- Turns a drone's upright rotor shaft from a motor that lies across it.
- Datum: where the rotor axis meets the motor's axis; depths are downward.
- Pinion on the motor's axis, above the gear: nylon, 9 teeth, module 0.3, 25 degrees, profile shift 0.3. Root radius is 1.04 mm and tip radius 1.7 mm; it lies 5.7 to 8.3 mm from the rotor axis.
- Reduction: 5.1 to 1.
- Rotor shaft: knurled to 2.04 mm, from a collar's underside at 1.52 mm depth to its end at 4.7 mm. It floats 0.06 mm up and down.
- Room: 7.8 mm radius. A pip under the shaft reaches up to 4.95 mm depth.
- Torque up to 4.6 mN m at the rotor; 8,750 rpm at most; runs dry.
- 1.2 million a year.

Nine teeth at 5.1 to 1 give 46. On a crown gear the pressure angle changes with the radius: here it is 21 degrees at 6.7 mm and 33.5 degrees at 7.5 mm. Farther in the flanks would get too steep and farther out too slanted and pointed, so I keep the face to those 0.8 mm. The tooth force is 4.6 / 7.1 = 0.65 N.

Acetal slides well on nylon, keeps its size in damp air and moulds teeth this fine. The gate rings the bore, so the five spokes fill alike and the rim isn't drawn to one side. It still gets a weld line between each two spokes and shrinks a little differently there than at the spokes, so the first mouldings are to be measured for roundness and for the height of the teeth all the way round.

The rim is 15.1 mm across and 1 mm thick, on five spokes 1.2 mm wide. That saves mass and avoids a thick disc that would warp. The hub is 4.2 mm across and 2.8 mm long. Its 1.98 mm bore is pressed onto the knurl up to the collar, which sets the mesh. The pinion pushes the gear away from the collar, so the length of the grip matters.

The model, in FreeCAD:

```python
"""Crown gear. Spoked face gear, pressed onto the shaft's knurl up to the collar.

The rotor axis is z, which points up; z = 0 lies 6 mm below the motor's axis, so a depth d is at z = 6 - d.
"""

import math
import FreeCAD as App
import Part
from FreeCAD import Vector

MOTOR_Z = 6
MODULE, PINION_TEETH, GEAR_TEETH, PRESSURE, SHIFT, BACKLASH = 0.3, 9, 46, 25, 0.3, 0.03
GEAR_FACE, GEAR_ROOT, GEAR_TIP = (6.7, 7.5), 1.83, 1.14  # radii of the teeth; their roots and tips below the motor's axis
TOWER_Z = 5.5
BUSH_L = 8.5
BUSH_FLANGE = (4.2, 0.5)
END_FLOAT = (0.02, 0.04)  # under and over the bush
JOURNAL = (TOWER_Z - BUSH_FLANGE[1] - END_FLOAT[0], TOWER_Z + BUSH_L + END_FLOAT[1])
COLLAR_T = 0.5
GEAR_HUB = (1.7, JOURNAL[0] - COLLAR_T)
KNURL_D = 2.04
GEAR_BORE = KNURL_D - 0.06


def tan(degrees):
    return math.tan(math.radians(degrees))


def pinion_half_angle(r):
    """Half the angle that a tooth of the pinion takes at the radius r."""
    pitch = MODULE * PINION_TEETH / 2
    involute = lambda a: math.tan(a) - a
    thick = MODULE * (math.pi / 2 + 2 * SHIFT * tan(PRESSURE)) - BACKLASH
    return thick / (2 * pitch) + involute(math.radians(PRESSURE)) - involute(math.acos(min(pitch * math.cos(math.radians(PRESSURE)) / r, 1)))


def crown_tooth_section(radius):
    """The rack tooth that rolls with the pinion at this radius of the crown gear."""
    rolling = radius * PINION_TEETH / GEAR_TEETH
    slope = math.tan(math.acos(MODULE * PINION_TEETH / 2 * math.cos(math.radians(PRESSURE)) / rolling))
    half = math.pi * radius / GEAR_TEETH - rolling * pinion_half_angle(rolling) - BACKLASH
    root, tip = (half + (depth - rolling) * slope for depth in (GEAR_ROOT + 0.03, GEAR_TIP))
    low, high = MOTOR_Z - GEAR_ROOT - 0.03, MOTOR_Z - GEAR_TIP
    points = [Vector(radius, -root, low), Vector(radius, root, low), Vector(radius, tip, high), Vector(radius, -tip, high)]
    return Part.makePolygon(points + points[:1])


top = MOTOR_Z - GEAR_ROOT
base = Vector(0, 0, top - 1)
rim = Part.makeCylinder(GEAR_FACE[1] + 0.05, 1, base).cut(Part.makeCylinder(GEAR_FACE[0] - 0.6, 1, base))
spoke = Part.makeBox(5, 1.2, 1, Vector(3.9 - 5 / 2, -1.2 / 2, top - 1))
spokes = [spoke.rotated(Vector(0, 0, 0), Vector(0, 0, 1), 360 * k / 5) for k in range(5)]

hub_base, hub_height = Vector(0, 0, GEAR_HUB[0]), GEAR_HUB[1] - GEAR_HUB[0]
hub = Part.makeCylinder(4.2 / 2, hub_height, hub_base)
bore = Part.makeCylinder(GEAR_BORE / 2, hub_height, hub_base)
part = rim.multiFuse(spokes + [hub]).removeSplitter().cut(bore)

tooth = Part.makeLoft([crown_tooth_section(r) for r in GEAR_FACE], True, True)
teeth = [tooth.rotated(Vector(0, 0, 0), Vector(0, 0, 1), 360 * (k + 0.5) / GEAR_TEETH) for k in range(GEAR_TEETH)]

result = part.multiFuse(teeth).removeSplitter()
Part.show(result)
```
